Two taper roller bearings sit back from each other on a 15.01 mm pin, and a sleeve between their inner rings decides how tightly they run when M14 × 1.5 nuts clamp the stack. The gap between the rings is 9.4 mm nominally but varies with the bearings' width tolerances, and the housing around it has a 30 mm bore that turns about the pin. Twelve sleeves a year go in, greased and closed off from dirt.

No fixed length can give the right preload, since the bearings' own tolerances are far larger than the few hundredths that matter. I turn the sleeve over length from C45 and grind its ends parallel to the gap measured on each joint, nominally 9.4 mm.

The outside is 20 mm, which bears on the inner rings only and leaves 5 mm to the turning housing. The 15.2 mm bore slides over the pin without guiding on it, so the end faces alone set the position.

Inside its chamfers, each end face has about 100 mm². The pin's thread core, 11.75 mm across, has 108 mm², so the clamp presses the sleeve about as hard as it pulls the thread. It needs no hardening, as nothing moves against it. Chamfers of 0.3 mm keep burrs off the faces.

The part in CadQuery (millimetres):

```python
"""Pin spacer."""

import cadquery as cq

B30202 = (15, 35, 11.75)  # taper rollers, in preloaded pairs
TAPERS = {B30202: (11, 10, 0.6)}  # widths of cone and cup, and the corner's radius
SEAL_T = 0.3
FORK_GAP = 33
PIN_D = B30202[0]
PIN_SHIM = (15, 21, 0.5)  # DIN 988, inside each ear: chosen from 0.3 to 0.5, as the two bearings measure up to 0.4 over
STACK = FORK_GAP - 2 * PIN_SHIM[2]  # over the two sealing rings
SPACER_D = 20

SPACER_L = STACK - 2 * (SEAL_T + TAPERS[B30202][0])

result = (
    cq.Workplane("XY")
    .workplane(offset=-SPACER_L / 2)
    .circle(SPACER_D / 2)
    .circle((PIN_D + 0.2) / 2)
    .extrude(SPACER_L)
    .faces("<Z or >Z")
    .edges()
    .chamfer(0.3)
)
```
